- Keeps a suction hose in its groove on the back of a floor-cleaning robot, and lets go of it for cleaning.
- Datum: the flat rear face, at a moulded boss with a 2.7 mm pilot hole.
- The hose is 34 mm across and corrugated. Its centre line runs 37 mm to one side of the boss, and it stands 8 mm proud of the face.
- The groove's edge is 14 mm from the boss.
- On the boss's other side, 10.6 mm away, begins a removable panel, flush with the face.
- Someone may tug the hose outward with 50 N.
- Splashes, detergent, and hands wiping along it.
- Two per machine, 2,000 a year.

A finger over the hose, held from one side, is enough: take out one screw at each clip and the hose is free. I fold it from 1.5 mm stainless 304, 26 mm wide, with two bends.

The foot lies on the face and has a 3.9 mm hole for a 3.5 mm tapping screw. At the groove's edge the strip steps up by 8 mm, so that the finger just touches the hose, and it ends 54 mm from the screw, level with the hose's far side.

A tug of 50 N bends the strip most at the screw, 37 mm away: 1.85 N m on the 22 mm beside the hole is 223 MPa. That is about the yield of 304, so whether the clip springs back fully is to be tested. The foot also runs 12 mm the other way as a heel. The heel's end laps the panel by up to 1.4 mm, so the clips come off before the panel does. The panel's thin edge gives way under it, so the clip pries about the edge of the firm face, 9.8 mm from the screw, and the screw sees 50 × 46.8 / 9.8 = 239 N.

The blank is laser-cut, bent, tumbled so that no edge scratches a hand, and powder-coated all over. Tumbling only breaks the edges, though, and square corners at the finger's free end, 8 mm off the face, could still catch a wiping hand. So the two corners there are cut with a radius of 5 mm.

The model, in build123d:

```python
"""Suction clip."""

import math
from functools import cache
from build123d import *

CUT = Mode.SUBTRACT
tapping_clear = 3.9
rear_y = 196
hose_d = 34
suction_y = 187


def front(y):
    """The plane at y, with coordinates (x, z); it faces -y."""
    return Plane.XZ.offset(-y)


def outline(plane, corners, inset=0):
    """A polygon of corners (u, v) or (u, v, radius), moved inward by inset."""
    if sum(a[0] * b[1] - a[1] * b[0] for a, b in zip(corners, corners[1:] + corners[:1])) < 0:
        corners = corners[::-1]
    spots, ends, edges = [Vector(*c[:2]) for c in corners], [], []
    for k, corner in enumerate(corners):
        come, go = (spots[k] - spots[k - 1]).normalized(), (spots[(k + 1) % len(spots)] - spots[k]).normalized()
        turn = math.atan2(come.cross(go).Z, come.dot(go))
        inward = Vector(-come.Y - go.Y, come.X + go.X).normalized()
        tip = spots[k] + inward * (inset / math.cos(turn / 2))
        r = max(corner[2] - inset * math.copysign(1, turn), 0.5) if corner[2:] and corner[2] else 0
        run = r * abs(math.tan(turn / 2))
        ends.append((tip - come * run, tip + inward * math.copysign(r / math.cos(turn / 2) - r, turn), tip + go * run))
    for before, (start, middle, end) in zip(ends[-1:] + ends, ends):
        if (start - before[2]).length > 1e-6:
            edges.append(Edge.make_line(plane.from_local_coords(before[2]), plane.from_local_coords(start)))
        if (end - start).length > 1e-6:
            edges.append(Edge.make_three_point_arc(*(plane.from_local_coords(p) for p in (start, middle, end))))
    return Face(Wire(edges))


def disc(plane, at, d):
    return Face(Wire.make_circle(d / 2, plane.shift_origin(plane.from_local_coords(at))))


def discs(plane, spots, d, back=False):
    return [-disc(plane, at, d) if back else disc(plane, at, d) for at in spots]


def folded(plane, path, t, r=None):
    """The section of a sheet t thick, folded with inner radius r; path is one face of it, and the metal lies to its left."""
    r, near, far, spots = r or t, [], [], [Vector(*p) for p in path]
    for k, p in enumerate(spots):
        come = (p - spots[k - 1] if k else spots[1] - p).normalized()
        go = (spots[k + 1] - p).normalized() if k < len(spots) - 1 else come
        turn = math.atan2(come.cross(go).Z, come.dot(go))
        q = p + Vector(-come.Y - go.Y, come.X + go.X).normalized() * (t / math.cos(turn / 2))
        bent = abs(turn) > 1e-6
        near.append((p.X, p.Y, bent * (r + t * (turn > 0))))
        far.append((q.X, q.Y, bent * (r + t * (turn < 0))))
    return outline(plane, near + far[::-1])


def pierce(plane, spots, d):
    """Through holes in a plate that lies on the plane; a hole of a whole thread size is tapped."""
    extrude(discs(plane.offset(-8), spots, d), 16, mode=CUT)


clip_t = 1.5


@cache
def make_hose_clip(step):
    """About its screw; the finger reaches over the hose along +x."""
    with BuildPart() as clip:
        extrude(folded(front(13), [(-12, 0), (15, 0), (15, step), (54, step)], clip_t), 26)
        fillet(clip.edges().filter_by(Axis.Z).group_by(Axis.X)[-1], 5)  # hands wipe past the finger's free end
        pierce(Plane.XY, [(0, 0)], tapping_clear)
    return clip.part


result = make_hose_clip(suction_y + hose_d / 2 - rear_y)
```
